Between the two beams of a robot track people need something to step on, and three limit switches need a base. Take heights from the tops of the cross sleepers, y from the track's centre line and x from the middle of one piece; three pieces follow each other at 1,920 mm pitch. Sleepers lie every 480 mm, with M6 threads at y = -187 and 150. One beam's face is at y = -205, and a ledge on the other side begins at y = 175. A moving striker passes 110 mm up, and the shock absorbers at the track's two ends reach over the outer pieces 97 mm up. The switches must stand 95 mm up at y = -70, at x = -820, 560 or 820, each on two M6 screws 62 mm apart across the track. A foot presses with 1,000 N anywhere. The shop is dusty and oily, and we build 600 of these a year.

One folded sheet does both jobs: a flat top 95 mm up, two upright legs and two outward feet, made with four bends in 3.04 mm S235. The top spans 302 mm between its legs. A 1,000 N foot at mid-span, spread over 250 mm of length, gives 1,000 × 302/4 ÷ (250 × 3.04²/6) = 196 MPa, below the yield of 235. At a sheet's free end only about half that length helps, which gives 392 MPa: the bare sheet would yield there. So each end has a flat bar of 25 × 5 mm, 280 mm long, welded on edge across the underside of the top, 10 mm from the sheet's edge, with a stitch at each of the bar's ends. Alone it carries the foot at 1,000 × 302/4 ÷ (5 × 25²/6) = 145 MPa. That spot is still to be tested.

Plain paint is smooth, and oil makes it slippery, so the top gets a gritty anti-slip coating, at most 1 mm thick, everywhere but under the switches. It goes on after all welding. The striker clears the coated top by 14 mm, and the shock absorbers clear it by 1 mm. Each sheet is 1,918 mm long, which leaves 2 mm between neighbours. Four 7 mm holes in the feet take M6 screws at x = ±480, over sleepers, with a little play for the welded frame. All three switch patterns are cut in every sheet, so the three pieces are identical until the switches' threaded plates are welded underneath.

The part in CadQuery (millimetres):

```python
"""Walkway."""

import math
import cadquery as cq


SUPPLY_BUNDLE = 45
SHEET_LENGTH = 1918
FLOOR_SCREW_YS = (-187, 150)
SWITCH_Y = -70
FLOOR_SHEET = 3.04
WALKWAY_TOP = 95  # over the sleepers; the anti-slip coating adds 1 at most, but not under the switches
SWITCHES = [(0, -820), (2, 560), (2, 820)]  # sheet and place on it: left limit, reference, right limit
SWITCH_SCREW = math.ceil(SUPPLY_BUNDLE / 2) + 8  # spaced like those of a block clamp for a 45 mm bundle; a threaded plate is welded under each switch

END_BAR = (5, 280, 25)  # a flat bar on edge, welded under each free end of the top, where a foot would bend the bare sheet
END_BAR_X = SHEET_LENGTH / 2 - 10

half = FLOOR_SHEET / 2
profile = [
    (-200, 0),
    (-170 + half, 0),
    (-170 + half, WALKWAY_TOP - FLOOR_SHEET),
    (132 - half, WALKWAY_TOP - FLOOR_SHEET),
    (132 - half, 0),
    (164, 0),
    (164, FLOOR_SHEET),
    (132 + half, FLOOR_SHEET),
    (132 + half, WALKWAY_TOP),
    (-170 - half, WALKWAY_TOP),
    (-170 - half, FLOOR_SHEET),
    (-200, FLOOR_SHEET),
]
screws = [(x, y) for x in (-480, 480) for y in FLOOR_SCREW_YS]
screws += [(x, SWITCH_Y + s) for _, x in SWITCHES for s in (-SWITCH_SCREW, SWITCH_SCREW)]

sheet = cq.Workplane("YZ").polyline(profile).close().extrude(SHEET_LENGTH / 2, both=True)

# inside of the bends, then outside
sheet = (
    sheet.edges("|X")
    .filter(lambda e: -199 < e.Center().y < 163 and 1 < e.Center().z < WALKWAY_TOP - 1)
    .fillet(FLOOR_SHEET)
)
sheet = (
    sheet.edges("|X")
    .filter(lambda e: -199 < e.Center().y < 163 and not 1 < e.Center().z < WALKWAY_TOP - 1)
    .fillet(2 * FLOOR_SHEET)
)

sheet = (
    sheet.copyWorkplane(cq.Workplane("XY", origin=(0, 0, WALKWAY_TOP)))
    .pushPoints(screws)
    .hole(7)
)

end_bars = (
    cq.Workplane("XY", origin=(0, (132 - 170) / 2, WALKWAY_TOP - FLOOR_SHEET - END_BAR[2] / 2))
    .pushPoints([(-END_BAR_X, 0), (END_BAR_X, 0)])
    .box(*END_BAR)
)

result = sheet.union(end_bars)
```
